In a six-outlet power strip, one live conductor must feed six plug pins. Datum: the first pin's axis, at the bar's lower edge; pins enter from above.

- Pins: 4 mm, 45 mm apart along x. Their full diameter reaches down to z = 3.1, the round tip to z = 1.1.
- Each contact must hold a 3.8 mm gauge pin with 1.5 N at a friction of 0.13. Three such contacts together must release a plug below 50 N.
- An insulating carrier grips the bar at y = 14, in slots 0.72 mm wide at x = 22.5, 112.5, 202.5 and 241, and seats its edge at z = 2.7. Around each pin it leaves a pocket 7.8 mm wide, from y = -2.5 to 14.7, with its roof at z = 8.9.
- Ribs under the contacts reach z = 3.3.
- A 1.0 mm² wire is soldered on beyond the last slot. The neutral bar, from the same blank, takes two wires.
- 10 A; 150,000 a year, at low cost.

Low cost at this volume favours one stamping that both conducts and springs, so the bar is pierced, formed and cut off in a progressive die from 0.8 mm C260 brass, half hard. The slots pinch that strip by 0.08 mm.

The upright spine is 2.7 mm high, which gives 2.16 mm² for 10 A. Above it, on 2 mm stems, stand six U-shaped pairs of jaws that reach 14 mm to the pins. That length keeps them soft: I estimate 18 N/mm each.

Their throat is 3.1 mm. A 3.8 mm gauge spreads each jaw by 0.35 mm, so the pair holds 2 × 6.3 × 0.13 = 1.6 N. This is close to the limit, and the throat must be gauged in production. Three contacts on 4 mm pins draw with about 22 N at a friction of 0.45.

A slit frees a lip flared by 30° at the top of each jaw to lead the pin in. The solder tag is 4.4 mm high and has two eyes, so that the shared blank also suits the neutral.

CAD program (CadQuery, mm):

```python
"""Line bar."""

from math import atan, cos, degrees, radians, sin
import cadquery as cq

PIN_D = 4
SOCKETS = 6
PITCH = 45
STRIP, BEND_R, K_FACTOR, SPINE_HEIGHT, STEM_WIDTH, SLIT = 0.8, 0.8, 0.4, 2.7, 2, 0.8
JAW_REACH, JAW_END, JAW_HEIGHT, THROAT = 14, 2, 5.2, 3.1  # the jaws close from the pin's width at their root to the throat
LIP_WIDTH, LIP_LENGTH, LIP_R, LIP_FLARE, LIP_SLIT = 4.2, 1.2, 1, 30, 2.3
TAG_AT, TAG_LENGTH, TAG_HEIGHT, TAG_EYE, EYE_PITCH = 247.5, 7.5, 4.4, 1.6, 3.4
JAW_FOOT = SPINE_HEIGHT + SLIT
BAR_HEIGHT = JAW_FOOT + JAW_HEIGHT
JAW_LEAN = degrees(atan((PIN_D - THROAT) / 2 / JAW_REACH))
JAW_LENGTH = (JAW_REACH + JAW_END) / cos(radians(JAW_LEAN))
LIP_Z = BAR_HEIGHT - LIP_LENGTH - radians(LIP_FLARE) * (LIP_R + K_FACTOR * STRIP)


def on_bend(radius, angle):
    """A point of the lip's bend, in the plane of the jaw's end."""
    a = radians(angle)
    return (LIP_R + STRIP / 2 - radius * cos(a), LIP_Z + radius * sin(a))


root = cq.Vector((PIN_D + STRIP) / 2, JAW_REACH, 0)
inward = cq.Vector(sin(radians(JAW_LEAN)), cos(radians(JAW_LEAN)), 0)
outward = cq.Vector(inward.y, -inward.x, 0)
tip = root - inward * JAW_LENGTH
jaw_end = cq.Plane(origin=tip, xDir=outward, normal=inward * -1)

# Half of the contact: the strip turns from the stem into one jaw
mitre = cq.Vector(STRIP / 2 * (1 + inward.x) / inward.y, STRIP / 2, 0)
half_thick = outward * (STRIP / 2)
mid_height = cq.Vector(0, 0, JAW_FOOT + JAW_HEIGHT / 2)
outer_corner = (root + mitre + mid_height).toTuple()
inner_corner = (root - mitre + mid_height).toTuple()
contact = (
    cq.Workplane("XY", origin=(0, 0, JAW_FOOT))
    .polyline(
        [
            (0, JAW_REACH + STRIP / 2),
            (root + mitre).toTuple()[:2],
            (tip + half_thick).toTuple()[:2],
            (tip - half_thick).toTuple()[:2],
            (root - mitre).toTuple()[:2],
            (0, JAW_REACH - STRIP / 2),
        ]
    )
    .close()
    .extrude(JAW_HEIGHT)
    .edges(cq.selectors.NearestToPointSelector(outer_corner))
    .fillet(BEND_R + STRIP)
    .edges(cq.selectors.NearestToPointSelector(inner_corner))
    .fillet(BEND_R)
)

# A flared lip, freed by a slit, leads the pin in
slit = (
    cq.Workplane(jaw_end)
    .center(0, BAR_HEIGHT)
    .rect(2 * STRIP, 2 * LIP_SLIT)
    .extrude(-LIP_WIDTH - SLIT)
)
flare = radians(LIP_FLARE)
lip = (
    cq.Workplane(jaw_end)
    .moveTo(-STRIP / 2, BAR_HEIGHT - LIP_SLIT)
    .lineTo(-STRIP / 2, LIP_Z)
    .threePointArc(on_bend(LIP_R + STRIP, LIP_FLARE / 2), on_bend(LIP_R + STRIP, LIP_FLARE))
    .line(LIP_LENGTH * sin(flare), LIP_LENGTH * cos(flare))
    .line(STRIP * cos(flare), -STRIP * sin(flare))
    .lineTo(*on_bend(LIP_R, LIP_FLARE))
    .threePointArc(on_bend(LIP_R, LIP_FLARE / 2), on_bend(LIP_R, 0))
    .lineTo(STRIP / 2, BAR_HEIGHT - LIP_SLIT)
    .close()
    .extrude(-LIP_WIDTH)
)
contact = contact.cut(slit).union(lip)
contact = contact.union(contact.mirror("YZ"))
stem = cq.Workplane("XY", origin=(0, JAW_REACH, 0)).box(
    STEM_WIDTH, STRIP, JAW_FOOT, centered=(True, True, False)
)
contact = contact.union(stem)

# The spine, with the tag and its eyes at the end
spine = (
    cq.Workplane("XZ", origin=(-STEM_WIDTH / 2, JAW_REACH, 0))
    .rect(STEM_WIDTH / 2 + TAG_AT, SPINE_HEIGHT, centered=False)
    .extrude(STRIP / 2, both=True)
)
tag_plane = cq.Workplane("XZ", origin=(TAG_AT, JAW_REACH, TAG_HEIGHT / 2))
tag = tag_plane.rect(TAG_LENGTH, TAG_HEIGHT).extrude(STRIP / 2, both=True)
eyes = (
    cq.Workplane("XZ", origin=(TAG_AT, JAW_REACH, TAG_HEIGHT / 2))
    .rarray(EYE_PITCH, 1, 2, 1)
    .circle(TAG_EYE / 2)
    .extrude(STRIP, both=True)
)
bar = spine.union(tag).cut(eyes)
for i in range(SOCKETS):
    bar = bar.union(contact.translate((i * PITCH, 0, 0)))

result = bar
```
